Welding wire leaves a spool on the robot and enters a conduit through an inlet. This arm holds the inlet out beyond the spool's bracket.

The bracket ends in a flat steel flange, 6 mm thick, sloping 15° down to the rear. Measure from the flange's front edge along the slope, on the arm's centre line:

- M6 screws, 25 mm long, come up through the flange at 25 and 90 mm. The flange ends at 114 mm.
- The centre line lies 18 mm from the flange's free edge and 31 mm from its bend.
- The inlet screws in from above at 240 mm, with an M12 insulating shank 20 mm long. The wire is live during welding and must touch no metal.
- Allow 50 N of pull at the inlet, up or down.

Indoor use; 500 a year.

A straight bar does this job, so I saw it from 35 × 20 mm aluminium flat, 300 mm long, and only drill and tap it.

The thickness follows from the live wire. The inlet's insulating shank is 20 mm long, and in a 20 mm bar it lines the hole from face to face; a thicker bar would leave bare metal at the bottom. The width keeps the bar on the flange: 17.5 mm each side of the centre line, where 18 is free.

Strength is no issue. At the rear screw hole 50 N acts on 150 mm: 7500 / (29 × 20² / 6) = 4 MPa.

Both M6 holes are tapped through, so the screws from below get 19 mm of thread in aluminium, over three diameters. The M12 hole is tapped through as well. Tumbling takes off the saw's burrs before powder coating, and plugs keep the powder out of all three threads.

The model, in FreeCAD:

```python
"""Guide arm. x runs down the slope from the flange's front edge; the centre line is at y = -250 and the arm's underside at z = 14."""

import FreeCAD as App
import Part
from FreeCAD import Vector

BRACKET_T = 6
BRACKET_R = 8
LIP_Z = BRACKET_R + BRACKET_T
GUIDE_SIZE, GUIDE_Y = (300, 35, 20), -250
GUIDE_AT, GUIDE_SCREWS = (240, GUIDE_Y), [(25, GUIDE_Y), (90, GUIDE_Y)]


def tapped(points, d, depth):
    return [Part.makeCylinder(d / 2, depth, Vector(x, y, LIP_Z)) for x, y in points]


screws = tapped(GUIDE_SCREWS, 6, GUIDE_SIZE[2])
wire_inlet = tapped([GUIDE_AT], 12, GUIDE_SIZE[2])

length, width, height = GUIDE_SIZE
arm = Part.makeBox(length, width, height, Vector(0, GUIDE_Y - width / 2, LIP_Z))

result = arm.cut(screws + wire_inlet)
Part.show(result)
```
